- Job: foot of one rod of a drone's removable cage, also holding one end of a level rail above a lamp.
- Datum: screw centre on the flat pad below; z up, y outward from the drone; mm.
- Pad: 10 across; M3 screw from below, undone whenever the cage comes off.
- Cage rod: 4 mm carbon tube, bonded, starting at (0, 3, 14) and rising along (0.02, -0.65, 0.76).
- Rail: 4 mm carbon tube along x at y 5, z 9, running to -x from x = 4. It must slide endways through this piece during assembly, then back into a blind socket at its far end.
- Load: at worst 72 N down the cage rod.
- Wet.
- 80 a year.

Two tubes and a screw thread cross within 15 mm, so the walls between them set the shape. Sintered PA12 allows the skew bore without supports or tooling.

A base 10 mm wide and high takes a heat-set M3 insert, because bare nylon threads would wear with repeated removal. The insert's hole is 6.5 mm deep and leaves about 1.75 mm of wall to the rail's bore. Another 3 mm lies between that bore and the cage rod's floor.

The cage rod's socket is 10.6 mm across with a 4.3 mm bore, 16 mm deep. The bond alone can carry the 72 N, at 0.36 MPa.

The rail's bore is open at both ends, so the rail can pass through and back. It goes in dry, and epoxy follows through a 1.5 mm port underneath. A 4 mm web braces the two sockets against each other.

The model, in FreeCAD:

```python
"""Inner socket left."""

import FreeCAD as App
import Part
from FreeCAD import Vector

X, Y, Z, O = Vector(1, 0, 0), Vector(0, 1, 0), Vector(0, 0, 1), Vector()
INSERT_D = 4
INSERT_HOLE = 6.5
LEAD_IN, GLUE_PORT = 0.5, 1.5  # a rod that runs through a socket goes in dry, and epoxy is injected through a port
ROD_BORE = 4.3
SOCKET_D = 9
SEAT = 16
PAD_TOP = 166
PAD_Y = 245
PAD_X = (107, 200)
RAIL_Y = 250
RAIL_Z = 175
LAMP_APEX = Vector(104, 157, 287)
INNER_END = Vector(107, 248, 180)


def heading(start, end):
    way = end - start
    way.normalize()
    return way


def barrel(start, way, d, a, b):
    """A cylinder on the line through start, from a to b along way."""
    return Part.makeCylinder(d / 2, b - a, start + way * a, way)


def taper(start, way, d0, d1, a, b):
    return Part.makeCone(d0 / 2, d1 / 2, b - a, start + way * a, way)


def socket(start, way, a, b, d=SOCKET_D):
    """The outside of a socket, with a chamfered mouth at b."""
    return barrel(start, way, d, a, b - 0.8).fuse(taper(start, way, d, d - 1.6, b - 0.8, b))


def bore(start, way, a, b, d=ROD_BORE):
    """A bore with a lead-in at its mouth b."""
    return barrel(start, way, d, a, b).fuse(taper(start, way, d, d + 2 * LEAD_IN, b - LEAD_IN, b))


def glue_port(on_axis, out):
    return barrel(on_axis, out, GLUE_PORT, 0, 9)


def insert_hole(mouth, into, depth=INSERT_HOLE):
    return barrel(mouth, into, INSERT_D, 0, depth)


def ball(centre, d):
    sphere = Part.makeSphere(d / 2)
    sphere.Placement = App.Placement(centre, App.Rotation(X, 17) * App.Rotation(Y, 23))
    return sphere


def web(corners, thick):
    normal = heading(O, (corners[1] - corners[0]).cross(corners[2] - corners[0]))
    points = [p - normal * (thick / 2) for p in corners]
    return Part.Face(Part.makePolygon(points + points[:1])).extrude(normal * thick)


def link(a, b, normal, width, start, end):
    """A bar with round ends from a to b, from start to end along normal."""
    a, b = a + normal * start, b + normal * start
    along = heading(a, b) * (width / 2)
    side = normal.cross(along)
    bar = Part.Wire([
        Part.LineSegment(a - side, b - side).toShape(),
        Part.Arc(b - side, b + along, b + side).toShape(),
        Part.LineSegment(b + side, a + side).toShape(),
        Part.Arc(a + side, a - along, a - side).toShape(),
    ])
    return Part.Face(bar).extrude(normal * (end - start))


def lamp_socket(pad_x, end, rail_way, rail_from, tail):
    """Takes a dome rod and the lamp rail. Origin: the mouth of its insert, on the holder's pad."""
    origin = Vector(pad_x, PAD_Y, PAD_TOP)
    way, start, rail = heading(end, LAMP_APEX), end - origin, Vector(0, RAIL_Y - PAD_Y, RAIL_Z - PAD_TOP)
    part = link(O, Y * (RAIL_Y - PAD_Y + 0.5), Z, 10, 0, 10)
    for piece in (
        ball(start - way * tail, SOCKET_D + 2.4),
        socket(start, way, -tail, SEAT, SOCKET_D + 1.6),
        socket(rail, rail_way, 0, SEAT, SOCKET_D - 0.6),
        web([start - way * 2, start + way * (SEAT - 3), rail + rail_way * (SEAT - 4)], 4),
    ):
        part = part.fuse(piece).removeSplitter()
    for tool in (
        bore(start, way, 0, SEAT),
        bore(rail, rail_way, rail_from, SEAT),
        glue_port(rail + rail_way * (SEAT * 0.7), Z * -1),
        insert_hole(O, Z),
    ):
        part = part.cut(tool)
    return part.removeSplitter()


def make_inner_socket_right():
    return lamp_socket(PAD_X[0], INNER_END, X, -10, 4)


result = make_inner_socket_right().mirror(O, X)
Part.show(result)
```
